- Takes the rear thrust of a circuit breaker's closing spring and passes it to the mechanism's side plates.
- Datum, in mm: x from the middle, y rearward from the housing's front face, z up from its underside.
- The spring's foot rocks on a cross pin of 8 diameter at y 33, z 40. The spring is 35 across.
- Thrust: 400 to 1660 N rearward, at the peak 11° downward; 8,000 cycles.
- The side plates' feet lie on the housing's face, with 6.6 holes at x ±57.5, z 35 and 65.
- Behind them the housing has a recess 4 deep, out to x ±65.5, z 24.5 to 71.5. Behind each hole is a pocket 12.6 wide and 12 deep.
- The housing's middle pocket is 54 wide and 48.5 deep, z 8 to 72.5.
- Dry indoor air; 20,000 a year.

The thrust acts 33 mm behind the feet that must hold it, so the part is a hat that reaches back into the housing. It is stamped and bent from 4 mm S355 in one die, and the pin's holes are reamed after bending so that they line up. Then it is zinc plated.

The legs are 37 apart inside, which leaves 1 mm each side of the 35 mm spring. The pin is pressed through both and bears with 830 N / (8 x 4 mm), or 26 N/mm². The crown joins the legs 11 behind the pin's axis.

The flanges fill the 4 mm recess, so the side plates' feet still lie flat on the housing. M6 screws with nuts in the pockets hold them. As a plain cantilever from screws to leg, a flange sees 830 N x 37 mm on a net 33.2 x 4 section: about 350 N/mm², just under this steel's yield. The legs' stiffness and the recess's floor lower that; the 8,000 cycles are to be tested.

CAD program (OpenSCAD, mm):

```openscad
// Spring bracket. A hat that reaches into the housing and takes the closing spring's thrust

$fn = 96;

TIGHT = 0.03;  // the holes for the bought pin are reamed so much under its diameter
SIDES = [-1, 1];
PITCH = 115;
FOOT_X = 68;
// spring bracket
BRACKET_T = 4;
BRACKET_Z = [25, 71];
BRACKET_HALF = 18.5;
BRACKET_BACK = 44;
BRACKET_SCREW_Z = [35, 65];
BRACKET_SCREWS = [for (s = SIDES, z = BRACKET_SCREW_Z) [s * PITCH / 2, z]];
PIN_D = 8;
SEAT = [33, 40];

eps = 0.01;

function arc(centre, radius, from, to, steps = $fn / 4) =
    [for (i = [0 : steps])
        let (a = from + (to - from) * i / steps)
        centre + radius * [cos(a), sin(a)]];

// The whole outline. half is its right side in (x, y), from the crown's inner face round the flange to the crown's outer face.
module both_sides(half) {
    polygon(concat(half, [for (i = [len(half) - 1 : -1 : 0]) [-half[i][0], half[i][1]]]));
}

// Round bars from y0 to y1, at each (x, z) of centres: they are cut out as the screws' holes.
module bore_y(y0, y1, diameter, centres) {
    for (c = centres)
        translate([c[0], y1 + eps, c[1]])
            rotate([90, 0, 0])
                cylinder(d = diameter, h = y1 - y0 + 2 * eps);
}

// A round bar from x0 to x1, at (y, z).
module across(x0, x1, diameter, centre) {
    translate([x0, centre[0], centre[1]])
        rotate([0, 90, 0])
            cylinder(d = diameter, h = x1 - x0);
}

t = BRACKET_T;
half = BRACKET_HALF;
back = BRACKET_BACK;

// Each bend's inner and outer radii share a centre.
back_bend = [half - t, back - t];
foot_bend = [half + 2 * t, 2 * t];
half_hat = concat(
    arc(back_bend, t, 90, 0),
    arc(foot_bend, 2 * t, 180, 270),
    [[FOOT_X - 3, 0], [FOOT_X - 3, t]],
    arc(foot_bend, t, 270, 180),
    arc(back_bend, 2 * t, 0, 90)
);

module bracket() {
    difference() {
        translate([0, 0, BRACKET_Z[0]])
            linear_extrude(height = BRACKET_Z[1] - BRACKET_Z[0])
                both_sides(half_hat);
        across(-half - t - eps, half + t + eps, PIN_D - TIGHT, SEAT);
        bore_y(0, t, 6.4, BRACKET_SCREWS);
    }
}

bracket();
```
